A spring-loaded brush takes 120 A of welding current from a turning table. This part carries the brush gear on an earthed sheet guard and keeps the current out of it. Positions are from the brush's centre line, positive to the machine's right, and from the height of the guard's threads.

- Guard: flat, its top edge at 30 mm; M6 threads at −16.5 and 24.5 mm.
- Brush guide, live: two M5 screws from behind, under 10 mm washers, at 4 mm across, 47 and 58 mm up.
- Spring seat, not live: 1.2 mm sheet, held by M4 × 6 screws on the centre line at −1 and 16 mm.
- Cable lugs, live: an M6 screw from behind, at 35 mm across, 53 mm up.
- Guide, seat and lugs must be able to rise 20 mm as the brush wears.
- At least 5 mm between live metal and the guard.
- 300 a year, near hot spatter.

G10 glass-epoxy is chosen because it insulates, holds a thread and does not melt under spatter as a thermoplastic would. The plate is 80 × 95 × 6 mm, milled in one setting.

The wear travel sets the two slots, 28 × 7 mm. A new brush starts with the guard's screws near the slots' upper ends, and the plate can then rise 21 mm before they meet the lower ends. The holder is reset by loosening two screws.

The live screws are all near the top. Behind the plate, the lowest live edge is the guide's washer, at 47 − 5 = 42 mm, which is 12 mm above the guard. In front, live metal and guard lie 6 mm apart.

The spring seat's two M4 holes are tapped in the plate itself, so no nuts are needed where the guard lies flat behind. The 6 mm thickness gives those screws 4.8 mm of thread and stops them 1.2 mm short of the guard.

The model, in OpenSCAD:

```openscad
// Brush insulator. The origin lies on the brush's middle plane, at the plate's lower edge.

$fn = 96;

SIDES = [-1, 1];  // left, right
CLEAR_5 = 5.5;  // ISO 273 medium
CLEAR_6 = 6.6;
INSULATOR_X = -2;
INSULATOR_W = 80;
INSULATOR_T = 6;
INSULATOR_BOTTOM = 502;
INSULATOR_TOP = 597;
INSULATOR_SLOT_Z = 523;
INSULATOR_SLOT_L = 28;
INSULATOR_SLOT_W = 7;
INSULATOR_SCREW_XS = [for (s = SIDES) INSULATOR_X + s * 20.5];
BRUSH_X = INSULATOR_X - 4;
GUIDE_SCREW_ZS = [580, 591];
SEAT_SCREW_ZS = [532, 549];
STUD_X = INSULATOR_X + 31;
STUD_Z = 586;

// Upright slot, centred; l is its overall length
module slot(l, w) {
    hull()
        for (s = SIDES)
            translate([0, s * (l - w) / 2])
                circle(d = w);
}

rotate([90, 0, 0])
    linear_extrude(height = INSULATOR_T)
        translate([-BRUSH_X, -INSULATOR_BOTTOM])
            difference() {
                translate([INSULATOR_X - INSULATOR_W / 2, INSULATOR_BOTTOM])
                    square([INSULATOR_W, INSULATOR_TOP - INSULATOR_BOTTOM]);

                // it is raised as the brush wears
                for (x = INSULATOR_SCREW_XS)
                    translate([x, INSULATOR_SLOT_Z])
                        slot(INSULATOR_SLOT_L, INSULATOR_SLOT_W);

                translate([STUD_X, STUD_Z])
                    circle(d = CLEAR_6);

                for (z = GUIDE_SCREW_ZS)
                    translate([INSULATOR_X, z])
                        circle(d = CLEAR_5);

                for (z = SEAT_SCREW_ZS)
                    translate([BRUSH_X, z])
                        circle(d = 4);
            }
```
